A tracked mower's two side walls carry the tracks outboard. This member ties the walls together above the rear track supports, so that the tracks can't splay. It also carries the main electrical units.

- Walls: inner faces 339 mm to each side of the centre plane.
- Rear gussets: two on the outside of each wall, 8 mm thick, welded to it and to the rear track support. They rise past this member and bring the bending up to it.
- Load: a bump on a rear wheel puts 6.9 kN on the track support below, 106 mm outside the wall's middle, so about 730 N m bends the joint.
- Units: isolator, contactor and fuse box stand in one level plane, on feet with 5.5 mm holes. Hole positions across the mower, from the centre plane: -171.5, -91.5, -48, 32, 53.5 and 173.5 mm, all on one line.
- Room: gearboxes end 24 mm ahead of that line, and the batteries begin 26 mm behind it.
- Outdoors, with vibration and damp.
- 400 a year.

The beam has to be stiff in bending, fit a 50 mm gap and offer a flat top for six screws. A square tube does all three, sawn to 678 mm and welded between the walls. Folded sheet would need a closing seam for the same stiffness.

I take 40 x 40 x 4 mm in S355. Its section modulus is about 5,200 mm³ at a tapped hole, so 730 N m gives some 140 MPa, well below yield. It leaves 4 mm to the gearboxes and 6 mm to the batteries.

The 4 mm wall is there for the threads: M5 at 0.8 mm pitch gets five turns, so the units screw straight into the top face, with no nuts inside a closed tube. Six tapped holes, through the top wall only, are the sole machining. Tube and walls are powder coated together after welding, with the threads masked.

CAD program (build123d, mm):

```python
"""Cross beam."""

from build123d import *

BODY_X = 345
SIDE_T = 6
INSIDE_X = BODY_X - SIDE_T
CROSS_BEAM = (40, 40, 4)
CROSS_BEAM_AT = (237, 345)
UNIT_X = {"isolator": -131.5, "contactor": -8, "fuse": 113.5}  # on the cross beam, under the hood
UNIT_SPAN = {"isolator": 80, "contactor": 80, "fuse": 120}
DOWN = (0, 0, -1)


def bore(diameter, at, way, depth):
    add(Solid.make_cylinder(diameter / 2, depth, Plane(origin=Vector(*at), z_dir=Vector(*way))), mode=Mode.SUBTRACT)


UNIT_SCREWS = [(x + way * UNIT_SPAN[name] / 2, CROSS_BEAM_AT[0]) for name, x in UNIT_X.items() for way in (-1, 1)]


def beam(size):
    width, high, wall = size
    with BuildSketch(Plane.YZ) as section:
        RectangleRounded(width, high, 2 * wall)
        RectangleRounded(width - 2 * wall, high - 2 * wall, wall, mode=Mode.SUBTRACT)
    extrude(section.sketch, amount=INSIDE_X, both=True)


with BuildPart() as tube:  # with the rear gussets it makes a portal that keeps the tracks from splaying
    beam(CROSS_BEAM)
    for x, _ in UNIT_SCREWS:
        bore(5, (x, 0, CROSS_BEAM[1] / 2), DOWN, CROSS_BEAM[2])

result = tube.part
```
